This piece locks a 36 mm wide device on a 35 mm hat rail: it must snap behind the lower lip when the device is pushed on, hold against 30 N, and draw back with a screwdriver from below. Measured down from the rail's middle and back from the face on which the 1 mm lip rests, the lip ends at 17.3 to 17.5 mm; the latch slides in a channel 18 mm wide and 5 mm deep that ends at 45 mm, with side grooves from 21 to 38.7 mm, 3.6 mm deep and reaching 7.6 mm outwards. The channel's two sides, with these grooves, are outer shells that go on after the latch. The channel's floor slopes away forwards from 41 mm, by 4 mm at 45 mm, to let the screwdriver in. A fixed lug, 3.1 mm wide and 3.4 mm deep, stands at 32.5 to 34.5 mm and carries a compression spring of 3.5 mm diameter, 16.5 mm long when free and 13 mm when fitted, which pushes towards the rail.

The latch slides under a spring for its whole life, so I mould it in acetal, which slides well without grease. The body is 17.6 mm wide for the 18 mm channel.

Wings 15 mm long run in the 17.7 mm grooves and stop it both ways after 2.7 mm. Fully drawn, the tip stands 18.1 mm below the rail's middle, clear of the lip. A ramp on the back, rising 3 mm over 2.8 mm, lets the lip push the latch down as the device goes on. The catch behind the lip slopes by 0.7 mm over 2.3 mm, so the spring wedges out the play.

The spring's pocket is 18.7 mm long and takes lug and free spring together, so both can be fitted without compressing the spring. Two more pockets beside it keep the walls even. A through eye of 3.8 x 13.6 mm takes the screwdriver.

CAD program (FreeCAD, mm):

```python
"""Latch. Rail latch with a ramp, two wings and a screwdriver eye.

X runs up from the rail's middle, so the latch lies at negative X. Y runs forward; the lip rests on the face at Y = 5.
"""

import math

import FreeCAD as App
import Part
from FreeCAD import Vector

HEIGHT = 90
POLE = 18
TOP, HALF = HEIGHT / 2, POLE / 2
WALL, RIB, DRAFT, PLAY = 1.4, 1.2, 0.5, 0.2
RAIL_X = 17.7
RAIL_Y = 5
LATCH_TIP = -15.4
LATCH_BACK = 0.1
CATCH_Y = (3.7, 4.4)
WING_X = (-36, -21)
WING_W = 2.5
LUG_X = (-34.5, -32.5)
EYE_X = (-43.3, -39.5)
COIL_D = 3.5
COIL_LENGTH = 13
COIL_FREE = 16.5

face, side = RAIL_Y - PLAY, HALF - PLAY


def patch(x0, x1, z0, z1, depth):
    """A rectangle by its edges, drawn at y = face and extruded with draft towards -y."""
    z0, z1 = sorted((z0, z1))
    wires = []
    for y, d in ((face, 0), (face - depth, depth * math.tan(math.radians(DRAFT)))):
        corners = [
            Vector(x0 + d, y, z0 + d),
            Vector(x1 - d, y, z0 + d),
            Vector(x1 - d, y, z1 - d),
            Vector(x0 + d, y, z1 - d),
        ]
        wires.append(Part.makePolygon(corners + corners[:1]))
    return Part.makeLoft(wires, True, True)


def prism(*points):
    """A polygon in XY, extruded over the full width of the pole."""
    corners = [Vector(x, y, -HALF) for x, y in points]
    return Part.Face(Part.makePolygon(corners + corners[:1])).extrude(Vector(0, 0, 2 * HALF))


latch = patch(-TOP, LATCH_TIP, -side, side, face - LATCH_BACK)
wings = patch(*WING_X, -side - WING_W, side + WING_W, face - WALL - PLAY / 2)
latch = latch.fuse(wings).removeSplitter()

latch = latch.cut(prism((-RAIL_X, face), (-RAIL_X, CATCH_Y[1]), (LATCH_TIP, CATCH_Y[0]), (0, face)))
latch = latch.cut(prism((-RAIL_X - 0.5, 0), (0, 0), (LATCH_TIP, CATCH_Y[0] - 0.7)))

# the pocket takes lug and free spring; a pin in the eye then draws the latch back while the outer shells go on
ends = LUG_X[0] + COIL_LENGTH - COIL_FREE - PLAY, LUG_X[1] + COIL_LENGTH
latch = latch.cut(patch(*ends, -COIL_D / 2 - PLAY, COIL_D / 2 + PLAY, COIL_D))
for s in (1, -1):
    latch = latch.cut(patch(*ends, s * (COIL_D / 2 + PLAY + WALL), s * (side - RIB), COIL_D))
latch = latch.cut(patch(*EYE_X, 2 - side, side - 2, face))

result = latch
Part.show(result)
```
